A roller chain joins the two axles of a small welding carriage. Its lower run would sag onto the belly cover, so we need a piece that holds it up and takes up wear.

Heights are from the work plate, the rest from the middle of the chain run.
- Chain: ANSI 25, links 5.8 mm high, 6.4 mm over the plates. Sprockets have 14 teeth, 145.9 mm apart, axles at 27.5 mm. The lower run's centre lies at 13.2 mm and must rise by 3.5 mm; allow 10 mm more for wear.
- Cover: inner face at 8.5 mm.
- Two M5 studs, 28 mm apart, 14 mm to one side of the chain. They hang from a face at 47 mm and end at 18 mm.
- On the other side, strong magnets come within 12.9 mm of the chain's centre.

The chain pulls with up to 170 N and moves at 10 mm/s, in either direction and unlubricated. 300 a year.

The chain slides slowly and dry, so I mill a shoe from acetal, which needs no oil and no rollers. Its floor lies at 13.8 mm, which carries the 5.8 mm links 3.5 mm above their free line. The floor is 3.8 mm thick and clears the cover by 1.5 mm. Its flat is 49 mm long, and the ends slope down so that links run on from either side.

A channel 9.6 mm wide guides the chain. The wall toward the magnets keeps the two apart; it stops at 21 mm. The other wall goes up to 33 mm and carries a 7 mm lug with two 5.5 mm holes for the studs. The channel is open at the top, so the shoe can climb 10 mm with the upper run passing beside its high wall.

With new chain, the shoe is pushed down with about 2 x 170 x sin 5° = 30 N; at full lift it is near 107 N, shared by two studs.

The model, in CadQuery:

```python
"""Chain tensioner. About the middle of the chain's lower run, at the height of the work."""

import math
import cadquery as cq

CLEAR = {3: 3.4, 4: 4.5, 5: 5.5, 6: 6.6, 8: 9.0}  # ISO 273 medium
TRACK_T = 1.5
WHEEL_D = 52
AXLE_Z = TRACK_T + WHEEL_D / 2
CHAIN_PITCH = 6.35
SPROCKET_TEETH = 14
LINK_H = 5.8
SPROCKET_R = CHAIN_PITCH / 2 / math.sin(math.pi / SPROCKET_TEETH)
CHAIN_Y = 32
CHAIN_LIFT = 3.5
SHOE_L = 64
SHOE_FLAT = 52
SHOE_WALL_L = 42
SHOE_Z = 10
SHOE_CHANNEL, SHOE_WALL, SHOE_WALL_Z, SHOE_LUG_Z = 9.6, 3, 21, (26, 33)
SHOE_STUD_Y = 46
SHOE_STUD_PITCH = 28
SHOE_FLOOR = AXLE_Z - SPROCKET_R + CHAIN_LIFT - LINK_H / 2


def prism(corners, y0, y1):
    """A polygon in x and z, from y0 to y1; a corner (u, v, r) is rounded."""
    body = cq.Workplane("XZ", origin=(0, y1, 0)).polyline([c[:2] for c in corners]).close().extrude(y1 - y0)
    for u, v, r in [c for c in corners if len(c) == 3]:
        corner = cq.selectors.NearestToPointSelector((u, (y0 + y1) / 2, v))
        body = body.edges("|Y").edges(corner).fillet(r)
    return body


def block(x0, x1, y0, y1, z0, z1):
    return cq.Workplane("XY", origin=(x0, y0, z0)).box(x1 - x0, y1 - y0, z1 - z0, centered=False)


half, flat, wall, (low, high) = SHOE_L / 2, SHOE_FLAT / 2, SHOE_WALL_L / 2, SHOE_LUG_Z
side, stud = SHOE_CHANNEL / 2, SHOE_STUD_Y - CHAIN_Y
ski = [(half, SHOE_Z, 0.5), (half, SHOE_Z + 1.5), (flat, SHOE_FLOOR, 8), (wall, SHOE_FLOOR, 3.2), (wall, high, 2)]
shoe = (
    prism(ski + [(-c[0], *c[1:]) for c in reversed(ski)], -side - SHOE_WALL, stud + 6)
    .cut(block(-half, half, side + SHOE_WALL, stud + 6, SHOE_Z, low))  # under the lug
    .cut(block(-half, half, -side, side, SHOE_FLOOR, high))  # the channel
    .cut(block(-half, half, -side - SHOE_WALL, -side, SHOE_WALL_Z, high))  # over the wall that faces the magnets
    .copyWorkplane(cq.Workplane("XY", origin=(0, stud, high)))
    .rarray(SHOE_STUD_PITCH, 1, 2, 1)
    .hole(CLEAR[5], high - low)
)

result = shoe
```
